- Carries a clamp for six hoses beside a rock drill that travels along its feed.
- Datum: the middle of the clamp's underside.
- The clamp's foot is 156 mm across the hoses and 40 mm along them. It has two M8 threads, 55 mm to each side, 12 mm deep and open downward.
- Support: the level top edge of an upright steel post, 110 to 122 mm to one side of the datum and 70 mm long in the hoses' direction. The post is cut to suit the seat: its edge lies below the datum by the seat's thickness.
- Loads: clamp and hoses weigh about 10 kg and are shaken with up to 1 kN up and down. A spring pulls the hoses lengthwise with 350 N.
- Oil, water and grit. 40 a year.

The post stands beside the clamp, so the seat is a short cantilever. One flat plate does it, without a bend.

It runs from 126 mm on the post's side to 78 mm on the other, where it ends level with the clamp. That puts 4 mm past the post for the weld. Its 70 mm width matches the post's edge and gives the longest weld there.

The shaking sets the thickness. At the post's face 1,000 N × 110 mm bends 70 × 10 mm of plate with 94 MPa, well below the yield of S355. How long the weld lasts under this shaking is to be tested. The plate's 10 mm also lets an M8 × 20 bolt reach 10 mm into the 12 mm thread without bottoming.

It is cut by laser with 4 mm corner radii. The two 9 mm holes are drilled, and the plate is painted once welded.

The part in build123d (millimetres):

```python
"""Hose seat. Its origin lies in the plate's underside, 10 mm below the middle of the clamp's underside."""

from build123d import *

CLEAR = {3: 3.2, 4: 4.5, 6: 6.6, 8: 9, 10: 11, 12: 13.5, 16: 17.5, 22: 22.5, 30: 30.5, 36: 36.5}  # screw: clearance hole
CARRIAGE_W = 268
SPOOL_X = 240
HOSE_CLAMP_W = 156
HOSE_CLAMP_HOLES = [(-55, 0), (55, 0)]
HOSE_SEAT_T = 10
HOSE_SEAT_W = 70


class Outline(BaseSketchObject):
    """A face through corners (x, y) or (x, y, radius)."""

    def __init__(self, *points, mode=Mode.ADD):
        face = Face(Wire.make_polygon([p[:2] for p in points]))
        for p in points:
            if len(p) > 2:
                face = face.fillet_2d(p[2], [face.vertices().sort_by_distance((*p[:2], 0))[0]])
        super().__init__(face if face.normal_at().Z > 0 else -face, mode=mode)


def holes(d, points):
    with Locations(*points):
        Circle(d / 2, mode=Mode.SUBTRACT)


def span(x0, x1, y0, y1, radius=0):
    Outline(*[(*p, radius) if radius else p for p in ((x0, y0), (x1, y0), (x1, y1), (x0, y1))])


with BuildPart() as part:
    with BuildSketch():
        span(CARRIAGE_W / 2 - 20 - SPOOL_X, HOSE_CLAMP_W / 2, -HOSE_SEAT_W / 2, HOSE_SEAT_W / 2, 4)
        holes(CLEAR[8], HOSE_CLAMP_HOLES)
    extrude(amount=HOSE_SEAT_T)

result = part.part
```
